Both ends of a servo motor's magnet rotor need a ring from which metal can be drilled to balance it at 4,000 rpm, so 1,000 are made a year. The rings sit on a ground shaft seat of 17.028 to 17.039 mm, against the ends of a 70 mm long magnet sleeve; at the front the ring also sets the sleeve's place, 3 mm from a 20 mm shaft shoulder. The magnets are 30.6 mm across, the whole rotor has to slide through a 32 mm stator bore, and the rings must stay tight at about 120 °C.

A steel ring beside the magnets would draw off part of their flux, so this one is brass, turned from bar. Brass is also dense and easy to spot drill.

Warm brass grows more than the steel shaft: over 100 °C the fit loses about 0.015 mm. The bore is therefore 16.98 mm, some 0.05 mm under the seat, and stays tight. At 250 °C it opens by 0.08 mm and drops on.

The outside is 30 mm, just under the magnets, so the ring never touches the stator as the rotor goes in, yet the drillings lie as far out as they can. The thickness is the 3 mm that the front shoulder asks for, and both ends use the same ring. All edges are broken by 0.4 mm.

CAD program (FreeCAD, mm):

```python
"""Balance ring."""

import FreeCAD as App
import Part
from FreeCAD import Vector

EDGE = 0.4
RING_BORE, RING_D, RING_L = 16.98, 30, 3  # tighter than the sleeve, as warm brass grows more than the shaft


def half_section(points):
    """A closed outline of (diameter, z) points, to revolve about z."""
    corners = [Vector(d / 2, 0, z) for d, z in points]
    return Part.Face(Part.makePolygon(corners + corners[:1]))


def bush_section(bore, outside, length, edge):
    """A ring from z = 0 with all four edges broken."""
    e = 2 * edge
    return half_section([(bore + e, 0), (outside - e, 0), (outside, edge), (outside, length - edge),
                         (outside - e, length), (bore + e, length), (bore, length - edge), (bore, edge)])


ring = bush_section(RING_BORE, RING_D, RING_L, EDGE).revolve(Vector(0, 0, 0), Vector(0, 0, 1), 360)

result = ring
Part.show(result)
```
